Each folding leg of our drone hangs between two side plates under the frame. Design one plate that serves all four places (1,200 a year).

Origin at the hinge, x outboard, y up:
- The hinge bolt is 5 mm.
- A frame block lies against the plate from y = 15 to 27, x = ±16. It can be drilled and reamed to suit, and must keep a pair of plates in line.
- Beside the block, the underside of the drone's belly shell lies over the plate at y = 23.8. The plate must stay below it.
- A lock pin rides on the leg at 28.1 mm radius. It stands at (−6.6, −27.3) with the leg down, and 64° further round at (21.7, −17.9) with it folded.
- While the leg swings, the pin's 3.94 mm neck passes through the plate. At either end a 6.92 mm shoulder springs 2 mm into it, from the inner face on one plate of a pair and from the outer face on the other.

The leg mustn't overrun either position. A landing puts 239 N on each plate at the pin, in the direction of folding.

A flat 3 mm plate does it all, milled from 7075-T6. Its 4.4 mm curved slot guides the pin's neck, and the slot's ends stop the neck just over a seat, so the leg can't swing past.

The seats are 7 mm across and 2 mm deep, from one face only. Because the shoulder enters one plate from inside and the other from outside, both face the same way and one part fits every place. A landing pushes the shoulder toward the slot, so only 6.92 − 4.4 = 2.5 mm of its width bears. With 0.4 mm of the depth allowed for lead-ins, that is 239 / (2.5 × 1.6) = 60 MPa.

Two 4 mm shoulder screws through the block line up each pair. One hole is round; the other is a slot 4.6 × 4.05 mm, so small errors in pitch don't matter. These holes are masked from the anodising and chamfered.

The outline keeps a 7 mm radius round each seat and narrows straight toward the block. A window of 11 × 7 mm saves a little weight.

The model, in build123d:

```python
"""Leg cheek. Flat, with y upward. The slot's ends stop the pin's neck just over a seat, so the leg can't pass it."""

import math
from build123d import *

PIVOT_D = 5
LEG_LEAN = 25
LEG_FOLD = 64
CHEEK_T = 3
CHEEK_TOP = 23
CHEEK_RIM = 7
CHEEK_SCREW_X = 12
CHEEK_SCREW_Z = 18.5
CHEEK_SCREW_D = 4
CHEEK_LEAD_IN = 0.3
CHEEK_SLOT = (4.6, 4.05)                      # the inner screw locates a cheek, and the outer only clocks it, in a slot
CHEEK_HALF, CHEEK_WAIST, CHEEK_WINDOW_AT, CHEEK_WINDOW = 16.5, [(-17.5, -5), (17.5, 3)], (-1.5, 10), (11, 7)
LOCK_AT = (-17.5, -22)                        # the lock pin from the hinge, were the leg upright; LEG_LEAN turns it to its place with the leg down
LOCK_R = math.hypot(*LOCK_AT)
LOCK_ANGLE = math.degrees(math.atan2(LOCK_AT[1], LOCK_AT[0])) + LEG_LEAN
LOCK_D = 7
LOCK_NECK = 4
LOCK_SLOT = 4.4
SEAT_DEEP = 2


def swung(x, y, angle):
    a = math.radians(angle)
    return x * math.cos(a) - y * math.sin(a), x * math.sin(a) + y * math.cos(a)


def discs(plane, d, *spots):
    with BuildSketch(plane) as sketch:
        with Locations(*(spots or [(0, 0)])):
            Circle(d / 2)
    return sketch.sketch


CHEEK_HOLES = [(-CHEEK_SCREW_X, CHEEK_SCREW_Z), (CHEEK_SCREW_X, CHEEK_SCREW_Z)]
LOCK_SEATS = [swung(LOCK_R, 0, LOCK_ANGLE + a) for a in (0, LEG_FOLD)]


def flank(seat, corner, side):
    """Where a straight edge from this corner touches the rim round a seat."""
    x, y = corner[0] - seat[0], corner[1] - seat[1]
    u, v = swung(CHEEK_RIM, 0, math.degrees(math.atan2(y, x) + side * math.acos(CHEEK_RIM / math.hypot(x, y))))
    return seat[0] + u, seat[1] + v


short = math.degrees((LOCK_SLOT - LOCK_NECK) / 2 / LOCK_R)
arc, slot = [Edge.make_circle(LOCK_R, start_angle=LOCK_ANGLE + a, end_angle=LOCK_ANGLE + LEG_FOLD - a) for a in (0, short)]
with BuildPart() as cheek:
    with BuildSketch() as outline:
        (inner, outer), (near, far) = LOCK_SEATS, CHEEK_WAIST
        Polygon((-CHEEK_HALF, CHEEK_TOP), near, flank(inner, near, 1), inner, swung(LOCK_R, 0, LOCK_ANGLE + LEG_FOLD / 2), outer,
                flank(outer, far, -1), far, (CHEEK_HALF, CHEEK_TOP), align=None)
        SlotArc(arc, 2 * CHEEK_RIM)
        fillet(outline.vertices().group_by(Axis.Y)[-1], 2)
        fillet(outline.vertices().filter_by_position(Axis.Y, -6, 4), 20)
        SlotArc(slot, LOCK_SLOT, mode=Mode.SUBTRACT)
        with Locations(CHEEK_WINDOW_AT):
            SlotOverall(*CHEEK_WINDOW, mode=Mode.SUBTRACT)
        Circle(PIVOT_D / 2, mode=Mode.SUBTRACT)
        with Locations(CHEEK_HOLES[0]):
            Circle(CHEEK_SCREW_D / 2, mode=Mode.SUBTRACT)
        with Locations(CHEEK_HOLES[1]):
            SlotOverall(*CHEEK_SLOT, mode=Mode.SUBTRACT)
    extrude(amount=CHEEK_T)
    mouths = cheek.faces().sort_by(Axis.Z)[-1].inner_wires().sort_by(SortBy.LENGTH)[:3]      # the screws and the hinge bolt enter both cheeks from this face
    chamfer(mouths.edges(), CHEEK_LEAD_IN)
    extrude(discs(Plane.XY, LOCK_D, *LOCK_SEATS), SEAT_DEEP, mode=Mode.SUBTRACT)

result = cheek.part
```
